An 88 kg tracked robot rides on rocking carriers, each with two wheel axles. Design the carrier for its right side. Datum: the rocking axis, with x aft, y up, and z = 0 in the carrier's middle plane.

- Pivot: a fixed 16 mm pin with two flanged plastic bushes, 18 mm outside, 11 mm of each in the bore. Their flanges bear on faces 24 mm apart.
- Axles at (±69, −46), each in two 6001 bearings (12 × 28 × 8) whose inner faces are 8 mm apart.
- A pressed 8 mm stop pin at (0, −17) sticks out toward the hull and limits the swing to ±7.6°.
- An M5 damper screw enters the outer face at (34, 2).
- The 76 mm wheels have their inner faces at z = ±14. Track lugs below reach up to y = −76.
- Worst load: the robot and its payload on one carrier, 930 N.
- Mud, grit and rain.
- 80 a year.

The carrier has to hold three parallel bores in line under 930 N, between wheels only 28 mm apart. I mill it from 6061 plate in two set-ups and bore the seats.

It is 24 mm thick. Two 8 mm bearing seats then leave an 8 mm shoulder, which matches the bearings' spacing. The ends reach 20 mm round each axle, so at least 5 mm of metal surrounds a 28 mm seat. The lower edge at y = −66 clears the track lugs by 10 mm.

The bushes see 930 / (16 × 22) = 2.6 MPa, which plastic stands.

Two pockets between pivot and axles take out weight. They open toward the hull and leave a 3 mm skin outside, so the outer face stays closed to mud; this helps to make the piece right-handed. The stop pin's hole is 0.03 mm under size for its press fit. A raised lug toward the stern is relieved by 4 mm on its outer face.

The model, in build123d:

```python
"""Right bogie."""

import math
from build123d import *

LEAD_IN = 0.5
DOWEL_GRIP = 0.03  # a pressed dowel's hole is reamed that much under size
BEARINGS = {"7000": (10, 26, 8), "6001": (12, 28, 8), "6005": (25, 47, 12), "6803": (17, 26, 5), "6806": (30, 42, 7)}
SEATS = {number: (bore + 0.01, outside - 0.012, wide) for number, (bore, outside, wide) in BEARINGS.items()}  # shafts m5, housings M7
SKIN = 3
CARRIER = 24
BOGIE_HALF = 69
BOGIE_RISE = 46
STOP_PIN = (0, -17)
DAMPER_LOW = (34, 2)
X, Y, Z = Vector(1, 0, 0), Vector(0, 1, 0), Vector(0, 0, 1)


def about_y(half):
    return [*half, *((-p[0], *p[1:]) for p in half[::-1])]


def on_z(z, points):
    return [(a, b, z) for a, b in points]


def outline(points, radius=0):
    """A polygon with rounded corners; a third number is that corner's own radius."""
    corners = []
    for before, here, after in zip([points[-1], *points], points, [*points[1:], points[0]]):
        p, r = Vector(here[:2]), here[2] if len(here) > 2 else radius
        a, b = (Vector(before[:2]) - p).normalized(), (Vector(after[:2]) - p).normalized()
        half = math.acos(max(-1, min(1, a.dot(b)))) / 2
        back = r / math.tan(half)
        corners.append((p + a * back, p + (a + b).normalized() * (r / math.sin(half) - r), p + b * back) if back > 0.01 else (p,))
    with BuildSketch(mode=Mode.PRIVATE) as sketch:
        with BuildLine():
            for corner, following in zip(corners, [*corners[1:], corners[0]]):
                if len(corner) > 1:
                    ThreePointArc(*corner)
                if (corner[-1] - following[0]).length > 1e-6:
                    Line(corner[-1], following[0])
        make_face()
    return sketch.sketch


def pad(sketch, start, end, along="z", mode=Mode.ADD):
    """Extrudes a sketch between two levels. It is drawn in (x, y) along z, in (x, z) along y and in (y, z) along x."""
    plane, way = {"x": (Plane.YZ, X), "y": (Plane.XZ, Y), "z": (Plane.XY, Z)}[along]
    extrude(sketch.moved(Pos(way * min(start, end)) * plane.location), amount=abs(end - start), dir=way, mode=mode)


def pocket(sketch, start, end, along="z"):
    pad(sketch, start, end, along, Mode.SUBTRACT)


def holes(mouths, way, steps):
    """Holes of (diameter, depth) steps that go in at the mouths."""
    section = Face(Wire.make_polygon([(0, 0, steps[0][1]), *((d / 2, 0, z) for d, z in steps), (0, 0, steps[-1][1])]))
    with Locations(*(Plane(mouth, z_dir=way) for mouth in mouths)):
        add(Solid.revolve(section, 360, Axis.Z), mode=Mode.SUBTRACT)


def drill(mouths, way, d, depth):
    holes(mouths, way, [(d, 0), (d, depth)])


def seat(mouths, way, d, depth):
    """A bore with a lead-in."""
    holes(mouths, way, [(d + 2 * LEAD_IN, 0), (d, LEAD_IN), (d, depth)])


def rim(builder, axis, end):
    """The outer edges of the first (0) or last (-1) flat faces along an axis."""
    return [edge for face in builder.faces().filter_by(axis).group_by(axis)[end] for edge in face.outer_wire().edges()]


BOGIE_AXLES = [(-BOGIE_HALF, -BOGIE_RISE), (BOGIE_HALF, -BOGIE_RISE)]


def axle_seats(centres):
    """Two bearing seats with a shoulder between them."""
    _, outside, wide = SEATS["6001"]
    drill(on_z(CARRIER / 2, centres), -Z, outside - 4, CARRIER)
    for s in (1, -1):
        seat(on_z(s * CARRIER / 2, centres), Z * -s, outside, wide)


outside = -1

low, end, half = -BOGIE_RISE - 20, BOGIE_HALF + 20, CARRIER / 2
arch = about_y([(end, low + 28, 19), (end, low, 19), (BOGIE_HALF - 10, low, 19), (22, -28, 12)])
with BuildPart() as bogie:
    pad(outline([*arch, (-30, 18, 3), (8, 18, 4.5), (20, 30, 2), (36, 30, 2), (66, -2, 3)]), -half, half)
    chamfer(rim(bogie, Axis.Z, 0) + rim(bogie, Axis.Z, -1), 1)
    pocket(outline([(12, 12, 4.5), (42, 12), (76, -22, 4.5), (100, 40), (12, 40)]), outside * (half - 4), outside * half)
    for s in (1, -1):
        pocket(outline([(s * x, y) for x, y in ((16, 6), (16, -20), (25, -24), (47, -46), (62, -20), (42, -8), (27, -5), (24, 6))], 3.2), -outside * half, outside * (half - SKIN))
    axle_seats(BOGIE_AXLES)
    seat([(0, 0, half)], -Z, 18, CARRIER)
    drill(on_z(half, [STOP_PIN]), -Z, 8 - DOWEL_GRIP, CARRIER)
    drill(on_z(half, [DAMPER_LOW]), -Z, 5, CARRIER)

result = bogie.part
```
